When an 8 kg robot topples on turf, soft buffers at its chest and back must land before the computer and plugs, which stand up to 15 mm out from the torso's edge. This one serves the front left and rear right corners, ten a year. It lies against the inner face of a 3 mm side plate that reaches 10 mm beyond the torso's edge, with three 3.2 mm holes 5 mm out from that edge and 33 mm apart, for M3 x 8 screws from outside. Two buffers share a fall of about 35 J, and the shop's printers can't run soft plastics.

The buffer has to give way and recover, so I choose polyurethane (TPU). As it can't be printed here, it is milled from plate, which means that every hollow must open to one side.

It is a wedge, 84 mm high at the root, that reaches 43 mm out, 28 mm beyond the most exposed plugs. A pocket from the outer side leaves walls of 6 to 8 mm that can buckle inward, and a 2.5 mm skin on the inner side ties them together. Whether that is soft enough for its 17 J must be tested.

The root is 12 mm thick and lies behind the side plate. Past the plate's end the wedge grows to 17 mm, so rubber covers the metal edge and stands 2 mm proud of it. Three 4 mm holes take flat-headed sleeve nuts. Their 12 mm barrels bear on the side plate, so the screws clamp metal, and the 9 mm heads keep the rubber in place. A shallow slot, 10 mm wide and 5 mm deep, runs outward across the outer side. It starts level with the pocket's inner wall, 14 mm out from the torso's edge, and so leaves a lip 3.7 mm thick over the plate's end. A slot that ran right across would cut through this lip and leave 10 mm of metal edge bare. The slot's closed end has the pocket's 3.5 mm corners, so the same cutter mills both.

CAD program (CadQuery, mm):

```python
"""Mirrored bumper.

x counts outward from the torso's edge, and z from the inner side toward the side plate.
The outline is drawn with y up; the mirroring at the end leaves the finished part with y down.
"""

import cadquery as cq

BUMPER_HALF = 42
BUMPER_REACH = 43
BUMPER_T = 17
BUMPER_ROOT = 12
BUMPER_TAB = 10
BUMPER_NOSE, BUMPER_SKIN, BUMPER_SCREWS = -8, 2.5, [(5, z) for z in (-33, 0, 33)]
BARREL_D = 4


def prism(points, r, z0, z1):
    """A polygon with round corners, extruded from z0 to z1."""
    outline = cq.Sketch().polygon(points + points[:1]).vertices().fillet(r)
    return cq.Workplane("XY", origin=(0, 0, z0)).placeSketch(outline).extrude(z1 - z0)


# Milled from 95 A TPU plate, as the printer takes no TPU, so its outer side is open
part = (
    prism([(0, -BUMPER_HALF), (14, -BUMPER_HALF), (BUMPER_REACH, BUMPER_NOSE - 7), (BUMPER_REACH, BUMPER_NOSE + 7), (8, BUMPER_HALF), (0, BUMPER_HALF)], 4, 0, BUMPER_T)
    .pushPoints(BUMPER_SCREWS)
    .circle(BARREL_D / 2)
    .cutBlind(BUMPER_T)
)

hollow = prism([(14, -31), (BUMPER_REACH - 7, BUMPER_NOSE - 4), (BUMPER_REACH - 7, BUMPER_NOSE + 5), (14, 25)], 3.5, BUMPER_SKIN, BUMPER_T)
pocket = (
    cq.Workplane("XY")
    .box(BUMPER_TAB + 0.3, 2 * BUMPER_HALF, BUMPER_T - BUMPER_ROOT, centered=(False, True, False))
    .translate((0, 0, BUMPER_ROOT))
)
# across its outer side; it starts level with the pocket, so that the lip over the plate's end stays whole
slot = prism([(14, 18), (BUMPER_REACH, 18), (BUMPER_REACH, 28), (14, 28)], 3.5, BUMPER_ROOT, BUMPER_T)

result = part.cut(hollow).cut(pocket).cut(slot).mirror("XZ")
```
